This pinion drives the output gear of a hobby servo and carries a wheel at its upper end. It turns on a hardened 2 mm pin at up to 250 rpm, greased.

Heights are from the top of the gear that turns below it on the same pin:

- Output gear: 41 teeth, module 0.4, 20°, profile shift −0.36, from 0.2 to 4.2 mm, at 10.4 mm centres.
- Wheel to carry: hard bronze, bore 5.0 mm with a 0.15 mm chamfer, from 4.5 to 6.4 mm. It brings in 0.37 N m at stall and must not slip.
- Ceiling: 6.55 mm.

The output teeth push back with 155 N. Leave a little end play, since the lower end rubs on the gear beneath. The pin may come in from either end. Our smallest reamer is 2 mm. Yearly need: 300,000.

The centres leave 11 teeth of module 0.4. Unshifted, so few would be undercut; the limit is a shift of (17 − 11) / 17 = 0.35. The +0.36 that matches the output gear just avoids it.

Steel 42CrMo4, used as sold, takes the 155 N on small teeth. It is turned, reamed to 2.02 mm and hobbed. Between bore and tooth roots 0.83 mm remains.

The teeth run the whole 6.35 mm. Over the top 1.9 mm they are turned down to 5.05 mm and bite 0.025 mm a side into the wheel's bore, so one hobbing pass cuts both gear and serration. The step at full tooth height stops on the wheel's face. A heavier bite in hard bronze would squeeze the bore onto the pin. The grip against 0.37 N m is to be tested.

The lower end bears on a plain ring inside the roots, with the teeth bevelled back 0.25 mm. A funnel at each end of the bore guides the pin.

CAD program (CadQuery, mm):

```python
"""Third pinion. Its lower end is z = 0, which lies 0.05 mm above the top of the gear beneath.

WHEEL_3_Z, PINION_3_Z and GEARS_TOP count from the bottom of the servo's case.
"""

from math import acos, cos, pi, radians, sin, tan
import cadquery as cq

LEAD_IN = 0.3
PRESSURE_ANGLE = 20
SLOW_LASH = 0.06


class Gear:
    def __init__(self, module, teeth, shift, backlash):
        self.module = module
        self.teeth = teeth
        self.shift = shift
        self.backlash = backlash

    @property
    def pitch_r(self):
        return self.module * self.teeth / 2

    @property
    def tip_r(self):
        return self.pitch_r + self.module * (1 + self.shift)

    @property
    def root_r(self):
        return self.tip_r - 2.25 * self.module


def gear_pair(module, pinion_teeth, wheel_teeth, backlash, shift=0.45, pinion_lash=0.02):
    """The wheel loses the profile shift that the pinion gains, and takes the rest of the backlash."""
    return Gear(module, pinion_teeth, shift, pinion_lash), Gear(module, wheel_teeth, -shift, round(backlash - pinion_lash, 2))


PINION_3, OUTPUT = gear_pair(0.4, 11, 41, SLOW_LASH, shift=0.36)  # 3.73 : 1
GEAR_BORE = 2.02
BREAK = 0.15
TOOTH_BEVEL = 0.25  # of a pinion's teeth at their free end
FUNNEL_ANGLE = 60  # of the lead-in at each end of a bore that takes a pin
WHEEL_3_Z, WHEEL_3_T = 32.45, 1.9
WHEEL_3_BORE, WHEEL_3_SERRATION = 5.0, 0.05  # pinion 3 bites less in the hard bronze, so that its bore stays free on the pin
PINION_3_Z = 28.0
GEARS_TOP = WHEEL_3_Z + WHEEL_3_T
PINION_3_L = GEARS_TOP - PINION_3_Z


def lean(height, angle):
    """How far a drafted wall leans in over this height."""
    return height * tan(radians(angle))


def polar(r, angle):
    return r * cos(angle), r * sin(angle)


def tooth_gaps(gear, length):
    """All gaps of an involute spur gear that has a tooth on +X."""
    angle = radians(PRESSURE_ANGLE)
    base_r = gear.pitch_r * cos(angle)
    gap = gear.module * (pi / 2 - 2 * gear.shift * tan(angle)) + gear.backlash

    def flank(r):
        at_r = acos(min(1, base_r / r))
        return polar(r, gap / (2 * gear.pitch_r) + (tan(at_r) - at_r) - (tan(angle) - angle))

    past_r = gear.tip_r + 0.02
    foot, middle, tip = flank(base_r), flank((2 * base_r + past_r) / 3), flank(past_r)
    root = tuple(v * gear.root_r / base_r for v in foot)
    one = (
        cq.Workplane("XY")
        .moveTo(gear.root_r, 0)
        .lineTo(*root)
        .lineTo(*foot)
        .threePointArc(middle, tip)
        .lineTo(past_r + gear.module, 0)
        .mirrorX()
        .extrude(length)
        .val()
    )
    return (
        cq.Workplane("XY")
        .polarArray(0, 180 / gear.teeth, 360, gear.teeth)
        .eachpoint(lambda loc: one.moved(loc))
    )


def funnel_r(d):
    """The radius at the mouth of a bore that takes a pin."""
    return d / 2 + lean(LEAD_IN, FUNNEL_ANGLE / 2)


def pin_bore_side(d, length):
    """The corners of a bore that takes a pin from either end, from its top down."""
    return [(funnel_r(d), length), (d / 2, length - LEAD_IN), (d / 2, LEAD_IN), (funnel_r(d), 0)]


def thrust_r(gear):
    """A pinion's free end bears on a ring inside its roots; the teeth are bevelled back from there, which also leads them into mesh."""
    return gear.root_r - 0.01


def stub_contour(gear, stub_l, wheel_bore, serration):
    """A pinion's stub as (radius, depth under its end). Its shoulder stops on the wheel's face or, if it is low, in the bore's chamfer."""
    stub_r = (wheel_bore + serration) / 2
    low = gear.tip_r < wheel_bore / 2 + BREAK
    shoulder = [(r, stub_l - (wheel_bore / 2 + BREAK - r if low else 0)) for r in (stub_r, gear.tip_r)]
    return [(stub_r - BREAK, 0), (stub_r, BREAK), *shoulder]


gear = PINION_3
length = PINION_3_L
stub_l = WHEEL_3_T
wheel_bore = WHEEL_3_BORE
serration = WHEEL_3_SERRATION

stub = [(r, length - depth) for r, depth in reversed(stub_contour(gear, stub_l, wheel_bore, serration))]
blank = (
    cq.Workplane("XZ")
    .polyline([(thrust_r(gear), 0), (gear.tip_r, TOOTH_BEVEL), *stub, *pin_bore_side(GEAR_BORE, length)])
    .close()
    .revolve(360, (0, 0, 0), (0, 1, 0))
)

result = blank.cut(tooth_gaps(gear, length))
```
